This cover closes the crankcase of a plunger pump over one main bearing and holds the bearing's outer ring in place. From the cover's joint face, which lies on a 0.5 mm gasket, the ring's outer face is 8.3 mm inside a 139.97 mm bore and the turning shaft's end is 8.5 mm inside. The crankcase has eight M10 threads on a 165 mm circle, the first 22.5 degrees from horizontal, in a flat pad 214 mm across. Gear thrust pushes the ring outwards with up to 5.3 kN. Oil splashes inside and wash water outside. After years in place the cover must come off without levers on the sealing faces. 400 are needed a year.

The cover has to locate, seal and take 5.3 kN, which is only 0.7 kN a screw. Cast aluminium A356 is enough, faced and drilled, then painted.

A spigot of 139.91 mm slips into the bore and reaches 8.3 mm in, to the bearing's ring. It is a ring itself: the middle is set back to 3 mm inside the joint, which leaves 5.5 mm to the shaft's end.

The disc is 210 mm across. Outside it stands 17 mm above the joint near the middle and falls towards the rim. Eight scoops between the screws take out metal and leave the petal shape. The screws sit on spot faces 6 mm above the joint.

Three of the scoops have M8 jacking holes on a 91 mm radius. That is outside the spigot, so jacking screws press through the gasket on the crankcase's face and draw the cover off squarely.

The part in FreeCAD (millimetres):

```python
"""Bearing cover."""

import math
import FreeCAD as App
import Part
from FreeCAD import Vector

M8 = (8, 1.25, 6.8)
M10 = (10, 1.5, 8.5)
CLEARANCE, SPOT_FACE = {M10: 11}, {M10: 18}
STOCK = 3
GASKET = 0.5
SLIP = 0.06  # running and slip fits, off the shaft
TIGHT = 0.03  # interference of the bearing's outer ring in its bore; the bearing's C3 play allows for it
FLOAT = 0.4  # end play of the crankshaft
MAIN_BEARING, MAIN_Y = (80, 140, 33), 130  # NJ2216 and its inner face
MAIN_END = MAIN_Y + MAIN_BEARING[2]
SPIGOT_D = MAIN_BEARING[1] - TIGHT - SLIP
SPIGOT_END = MAIN_END + FLOAT / 2
CASE_SIDE = 171
COVER_R, COVER_PCD, COVER_SEAT, JACK_R, JACK_ANGLES = 105, 165, 6, 91, [45, 180, 315]
BOX_BACK = CASE_SIDE + GASKET
ORIGIN, X_AXIS, Z_AXIS = Vector(0, 0, 0), Vector(1, 0, 0), Vector(0, 0, 1)


def polar(r, angle):
    return r * math.cos(math.radians(angle)), r * math.sin(math.radians(angle))


COVER_SCREWS = [polar(COVER_PCD / 2, 22.5 + 45 * k) for k in range(8)]
JACK_HOLES = [polar(JACK_R, a) for a in JACK_ANGLES]


def holes(body, z, points, d, depth, above=10):
    """Plain holes in the part being built."""
    tools = [Part.makeCylinder(d / 2, depth + above, Vector(x, y, z - depth)) for x, y in points]
    return body.cut(tools)


def turned(profile):
    points = [Vector(x, 0, z) for x, z in profile]
    return Part.Face(Part.makePolygon(points + points[:1])).revolve(ORIGIN, Z_AXIS, 360)


def unit(v):
    return v * (1 / v.Length)


def arc(centre, start, end):
    """The shorter arc from start to end."""
    middle = centre + unit(start + end - centre * 2) * (start - centre).Length
    return Part.Arc(start, middle, end).toShape()


def rounded(before, corner, after, r):
    """Fillet between two straight lines: its start, its end and its edge."""
    a, b = unit(before - corner), unit(after - corner)
    half = a.getAngle(b) / 2
    start, end = corner + a * (r / math.tan(half)), corner + b * (r / math.tan(half))
    centre = corner + unit(a + b) * (r / math.sin(half))
    return start, end, arc(centre, start, end)


def bearing_cover_casting():
    spigot, reach = MAIN_BEARING[1] / 2, MAIN_END - BOX_BACK - STOCK
    half_ellipse = Part.ArcOfEllipse(Part.Ellipse(ORIGIN, 58, 22), 0, math.pi).toShape()
    chord = Part.LineSegment(Vector(-58, 0, 0), Vector(58, 0, 0)).toShape()
    petal = (
        Part.Face(Part.Wire([half_ellipse, chord]))
        .revolve(ORIGIN, X_AXIS, 360)
        .common(Part.makeBox(120, 50, 50, Vector(-60, -25, -18)))
        .translated(Vector(95, 0, COVER_SEAT + 18))
    )

    points = [(42, 17), (37, 17), (33, 13.5), (0, 13.5), (0, -STOCK), (spigot - 10, -STOCK), (spigot - 8, reach), (spigot + 2.5, reach), (spigot + 3, -STOCK), (COVER_R, -STOCK), (COVER_R - 0.2, 2), (COVER_R - 5, 9.5)]
    p = [Vector(x, 0, z) for x, z in points]
    fillet = 3

    # The crown leaves the top face along (1, -0.03) and runs to the rim
    inward = unit(Vector(-0.03, 0, -1))
    span = p[11] - p[0]
    crown_r = span.dot(span) / (2 * span.dot(inward))
    crown_centre = p[0] + inward * crown_r

    top_start, top_end, top_round = rounded(p[0], p[1], p[2], fillet)
    recess_start, recess_end, recess_round = rounded(p[1], p[2], p[3], fillet)
    rim_start, rim_end, rim_round = rounded(p[9], p[10], p[11], fillet)

    # Fillet between the sloping rim and the crown
    along = unit(p[11] - p[10])
    normal = Vector(-along.z, 0, along.x)
    base = p[10] + normal * fillet
    offset = crown_centre - base
    t = offset.dot(along) + math.sqrt((crown_r - fillet) ** 2 - offset.dot(normal) ** 2)
    edge_centre = base + along * t
    edge_start = edge_centre - normal * fillet
    edge_end = crown_centre + unit(edge_centre - crown_centre) * crown_r

    section = Part.Wire(
        [
            Part.LineSegment(p[0], top_start).toShape(),
            top_round,
            Part.LineSegment(top_end, recess_start).toShape(),
            recess_round,
            *Part.makePolygon([recess_end, *p[3:10], rim_start]).Edges,
            rim_round,
            Part.LineSegment(rim_end, edge_start).toShape(),
            arc(edge_centre, edge_start, edge_end),
            arc(crown_centre, edge_end, p[0]),
        ]
    )
    cover = Part.Face(section).revolve(ORIGIN, Z_AXIS, 360)
    for k in range(8):
        cover = cover.cut(petal.rotated(ORIGIN, Z_AXIS, 45 * k))
    return cover


spigot, reach = SPIGOT_D / 2, SPIGOT_END - BOX_BACK
cover = bearing_cover_casting().cut(
    turned([(0, -20), (120, -20), (120, 0), (spigot, 0), (spigot, reach), (0, reach)])
)
cover = holes(cover, COVER_SEAT, COVER_SCREWS, SPOT_FACE[M10], 0, 20)
cover = holes(cover, COVER_SEAT, COVER_SCREWS, CLEARANCE[M10], 10)
cover = holes(cover, COVER_SEAT, JACK_HOLES, M8[0], 10)

result = cover.removeSplitter()
Part.show(result)
```
